Design the cover for the opening in a robot's turning column, through which fitters reach a motor and the cables. Places are on the deck, which leans 6.3 degrees and rises to the front, from the point where the turning axis meets it, forward and left. The opening reaches from −162 to 66 and from −96 to 128. M4 threads lie at (63, −109), (−52, −108), (−153, −25), (−45, 125) and (55, 106). The motor's 80 mm cap, centred near (−74, 45), stands up to 41 mm over the deck. A casting wall rises at 77.5 in front, and the arm swings over the deck at 90 mm. It gets coolant mist and knocks from tools, and comes off at every service. 500 a year.

A rounded shell that sheds coolant and takes knocks, 500 times a year, suits injection moulding in PC-ABS, which is tough and needs no paint.

The wall is about 3 mm on the crown, the front and the right side and about 3.5 mm on the left, and the creases between these faces have 1.5 mm fillets inside so that the melt flows and corners don't crack. The inner faces of the sides are moved in as far at the top as at the foot: if they were scaled with the outline, which is smaller at the top, the right side would thin to about 1.85 mm just under the crown. The corners where the wells meet the shell inside need 1.5 mm fillets too. The program leaves them sharp, so the mould drawing asks for them: the toolmaker rounds the core's edges there to 1.5 mm, and keeps the core out of any gap beside a well that is under 3 mm wide, so that the plastic fills it. The crown stays within 80 mm of the deck, under the passing arm and well over the motor. The sides lean in strongly toward the top. The flat front stands at 76 mm, 1.5 mm off the casting, and leans 2 mm over its height, so the shell draws straight off its core.

The screws lie about 10 mm inside the rim, under the sloping shell. Each gets a round well, open from above, with a 3 mm floor for the head to bear on. The wells widen upward from 10 mm, enough for a 7 mm cap head, and are formed by pins in the cavity half, so the tool needs no slides.

CAD program (FreeCAD, mm):

```python
"""Dome."""

import FreeCAD as App
import Part
from FreeCAD import Vector


DECK_Z, DECK_TILT, DOME_FRONT = 314, 6.3, 76
DECK = App.Placement(Vector(0, 0, DECK_Z), App.Rotation(Vector(0, 1, 0), -DECK_TILT))
COVER_WALL = 3
COVER_FILLET = COVER_WALL / 2
DOME_CROWN = [(167.5, 296), (151, 333), (122, 363), (92, 379), (50, 388), (0, 390)]  # radius, height above the floor
DOME_PLAN = [(DOME_FRONT, -118), (0, -127), (-62, -117), (-120, -85), (-167, -22), (-196, 50), (-150, 118), (-60, 136), (10, 130), (DOME_FRONT, 112)]
DOME_TOP = [(DOME_FRONT - 2, -62), (0, -68), (-50, -64), (-95, -46), (-135, -8), (-165, 40), (-130, 88), (-55, 98), (10, 92), (DOME_FRONT - 2, 78)]
DOME_H, DOME_POCKET = 80, 14
DOME_SCREWS = [(63, -109), (-52, -108), (-153, -25), (-45, 125), (55, 106)]


def turned(profile, at=(0, 0)):
    points = [Vector(r, 0, z) for r, z in profile]
    face = Part.Face(Part.makePolygon(points + points[:1]))
    return face.revolve(Vector(0, 0, 0), Vector(0, 0, 1), 360).translated(Vector(at[0], at[1], 0))


def dome_body(wall=0):
    """The dome over its deck; with wall, the room under it."""
    crown = [Vector(0, r - wall * r / 160, z - wall * (z - 290) / 100) for r, z in DOME_CROWN]
    foot, centre = Vector(0, crown[0].y + 4, 270), Vector(0, 0, 270)
    rim = Part.BSplineCurve()
    rim.interpolate(Points=[foot] + crown, InitialTangent=Vector(0, -0.1, 1), FinalTangent=Vector(0, -1, 0))
    half = Part.Face(Part.Wire([rim.toShape(), Part.makeLine(crown[-1], centre), Part.makeLine(centre, foot)]))
    plans = []
    for points, z in ((DOME_PLAN, 0), (DOME_TOP, DOME_H)):
        inset = [Vector(x - wall if k in (0, len(points) - 1) else x - 1.2 * wall * u / 165, y - 1.2 * wall * v / 122, z) for k, ((x, y), (u, v)) in enumerate(zip(points, DOME_PLAN))]  # as far in at the top as at the foot, so that the sides keep their wall
        side = Part.BSplineCurve()
        side.interpolate(Points=inset, Parameters=[float(k) for k in range(len(inset))])
        plans.append(Part.Wire([side.toShape(), Part.makeLine(inset[-1], inset[0])]))
    front = half.extrude(Vector(110, 0, 0))
    dome = half.revolve(Vector(0, 0, 0), Vector(0, 0, 1), 180)
    dome = dome.fuse([front, front.mirror(Vector(0, 0, 0), Vector(0, 1, 0))]).removeSplitter()
    dome = dome.transformed(DECK.inverse().toMatrix())
    dome = dome.common(Part.makeLoft(plans, True, True)).removeSplitter()
    if wall:
        # the smooth seams of the dome all meet at its apex; the other edges above the foot are creases
        apex = DECK.inverse().multVec(crown[-1])
        creases = [e for e in dome.Edges if all(v.Point.distanceToPoint(apex) > 0.1 for v in e.Vertexes) and e.CenterOfMass.z > 1]
        dome = dome.makeFillet(COVER_FILLET, creases)
        dome = dome.cut([turned([(0, -1), (DOME_POCKET / 2 + wall - 2.5, -1), (DOME_POCKET / 2 + wall - 0.8, 60), (0, 60)], p) for p in DOME_SCREWS]).removeSplitter()  # the mould drawing asks for 1.5 mm fillets round these, which aren't drawn
    return dome


def dome_pockets():
    r = DOME_POCKET / 2
    return [turned([(0, -1), (2.25, -1), (2.25, COVER_WALL), (r - 2, COVER_WALL), (r - 0.5, 60), (0, 60)], p) for p in DOME_SCREWS]


result = dome_body().cut([dome_body(COVER_WALL), *dome_pockets()]).removeSplitter()
Part.show(result)
```
